Two chain sheaves at the top of a lifting mast must not rub on the lugs that carry them. Each sheave is 76 mm wide and turns on two ball bearings whose inner rings are flush with its sides. Those rings have a 25 mm bore, and their end faces reach out to 37 mm diameter; everything outside that rotates. A fixed pin of 24.98 mm runs through. The lugs' inner faces are 83.5 mm apart. They are welded on, so allow at least 1 mm in total for their position. One spacer goes on each side of each sheave, slipped in sideways before the pin. Side load is slight, and the spacer does not turn. Indoor use. Four a truck makes 1,200 a year.

The spacer may touch only the bearing's fixed inner ring, which ends at 37 mm diameter. I make it a plain ring of 32 outside, so it stays clear of the turning parts even when it hangs off centre on the pin.

It is 3 mm long. Two of them and the 76 mm sheave make 82, which leaves 1.5 mm between lugs 83.5 apart. That covers the welding tolerance and lets the rings slip in without force, and the sheave still keeps at least 3 mm from either lug.

The bore is 25.4, loose on the pin, because the spacer locates nothing radially. With no real load on it, the material is chosen for the lathe: free-cutting 11SMnPb30, turned and parted from bar.

The model, in FreeCAD:

```python
"""Sheave spacer."""

import FreeCAD as App
import Part
from FreeCAD import Vector

SHEAVE_PIN_D = 25
SHEAVE_GAP = 3


def ring(bore, d, length, z=0):
    base = Vector(0, 0, z)
    return Part.makeCylinder(d / 2, length, base).cut(
        Part.makeCylinder(bore / 2, length, base)
    )


SPACER_PLAY = 0.4
SHEAVE_SPACER_D = 32


def make_sheave_spacer():
    return ring(SHEAVE_PIN_D + SPACER_PLAY, SHEAVE_SPACER_D, SHEAVE_GAP)


result = make_sheave_spacer()
Part.show(result)
```
